- Front face of a passenger robot's body; it holds a window ringed by a light.
- Datum: the body's front end, at mid-height on the centre line; depth measured forward.
- The body behind it is 444 mm wide and 228 high. Its deck meets the shell's top edge in the middle.
- Light ring: round-ended, 372 x 146 mm, centred 7 mm above mid-height. It shows through the front. The window's flange reaches 6 mm further all round and is bonded on from behind.
- A lining is bonded inside the rim.
- The rider's calves hang in front: this shell may reach at most 60 mm forward.
- Knocks from shoes, rain, sun. Painted look.
- 100 a year.

At 100 a year a big injection mould is hard to justify, so the shell is vacuum formed over one form from 4 mm ABS, which ends up about 3 mm thick.

Forming wants slopes and no undercuts. The sides therefore start at least 3° off the draw (steepest, at about 3.5°, where the top edge climbs into the cheeks) and curve over to a flat front at 51 mm, which leaves the calves some room. The rim is 470 mm wide, 13 mm more than the body on each side.

The flat front is sized by the window. The opening is routed 0.3 mm larger than the light ring all round, and about 8 mm of flat remain beyond it, so the 6 mm flange has a level face to bond to.

The top edge dips to 114 mm above mid-height in the middle, where the deck meets it, and rises 14 mm at both sides into two cheeks. The change is a smooth curve between 115 and 190 mm from the centre, which the sheet can follow.

CAD program (build123d, mm):

```python
"""Nose shell."""

import math
from bisect import bisect
from functools import cache
from itertools import accumulate
from build123d import *

BODY_H = 228
NOSE_HALF, NOSE_WALL, CHEEK = 235, 3, 14
NOSE_DEPTH = 51  # leaves the rider's calves room
NOSE_BOTTOM_R, NOSE_TOP_R, SCOOP = 80, 42, (115, 190)
BAND_HALF = 186
BAND_R = 73
BAND_Y = 7
WINDOW_LAP = 6


def polar(r, angles):
    return [(r * math.cos(math.radians(a)), r * math.sin(math.radians(a))) for a in angles]


def loop(half, y0, y1, r0, r1, count=64):
    """Evenly spaced points round a rectangle with round corners, from the middle of its y0 side."""
    corners = [(half - r0, y0 + r0, r0), (half - r1, y1 - r1, r1), (r1 - half, y1 - r1, r1), (r0 - half, y0 + r0, r0)]
    fine = [Vector(0, y0), *(Vector(x + u, y + v) for k, (x, y, r) in enumerate(corners) for u, v in polar(r, range(90 * k - 90, 90 * k + 1, 3))), Vector(0, y0)]
    run = [0, *accumulate((b - a).length for a, b in zip(fine, fine[1:]))]
    spots = [(bisect(run, s := run[-1] * k / count) - 1, s) for k in range(count)]
    return [fine[i] + (fine[i + 1] - fine[i]) * ((s - run[i]) / (run[i + 1] - run[i])) for i, s in spots]


def smooth_face(points):
    return Face(Wire([Edge.make_spline(points, periodic=True, parameters=list(range(len(points) + 1)))]))


def dome(rim, flat, depth, wall=0.0, draft=6):
    """Sections of a shell that curves from its rim at z = 0 to a flat at z = depth; with wall, of the room inside it."""
    angles = [math.radians(draft + (86 - draft) * k / 11) for k in range(12)]
    rise, draw = math.sin(angles[-1]) - math.sin(angles[0]), math.cos(angles[0]) - math.cos(angles[-1])
    inset = sum((a - b).length for a, b in zip(rim, flat)) / len(rim)
    faces = []
    for angle in angles:
        points = [a + (b - a) * ((math.cos(angles[0]) - math.cos(angle)) / draw) for a, b in zip(rim, flat)]
        slope = math.atan2(inset / draw * math.sin(angle), depth / rise * math.cos(angle))
        z = depth * (math.sin(angle) - math.sin(angles[0])) / rise - wall * (math.sin(slope) if angle < angles[-1] else 1)
        inward = [Vector(0, 0, 1).cross(points[(k + 1) % len(points)] - points[k - 1]).normalized() for k in range(len(points))]
        faces.append(smooth_face([p + n * wall * math.cos(slope) + Vector(0, 0, z) for p, n in zip(points, inward)]))
    return faces


def nose_rim(inset=0.0):
    def scooped(p):
        t = min(max((SCOOP[1] - abs(p.X)) / (SCOOP[1] - SCOOP[0]), 0), 1)
        return Vector(p.X, p.Y - CHEEK * t * t * (3 - 2 * t) * (p.Y > 0))

    return [scooped(p) for p in loop(NOSE_HALF - inset, inset - BODY_H / 2, BODY_H / 2 + CHEEK - inset, NOSE_BOTTOM_R - inset, NOSE_TOP_R - inset)]


def nose_sections(wall=0.0):
    r = BAND_R + WINDOW_LAP + 2
    return dome(nose_rim(), loop(BAND_HALF + WINDOW_LAP + 2, BAND_Y - r, BAND_Y + r, r, r), NOSE_DEPTH, wall, draft=10)


def band_outline(grown):
    with BuildSketch() as sketch:
        with Locations((0, BAND_Y)):
            SlotOverall(2 * (BAND_HALF + grown), 2 * (BAND_R + grown))
    return sketch.sketch


@cache
def make_nose_shell():
    with BuildPart() as part:
        loft(nose_sections())
        loft(nose_sections(NOSE_WALL), mode=Mode.SUBTRACT)
        extrude(Pos(0, 0, NOSE_DEPTH - 10) * band_outline(0.3), 20, mode=Mode.SUBTRACT)
    return part.part


result = make_nose_shell()
```
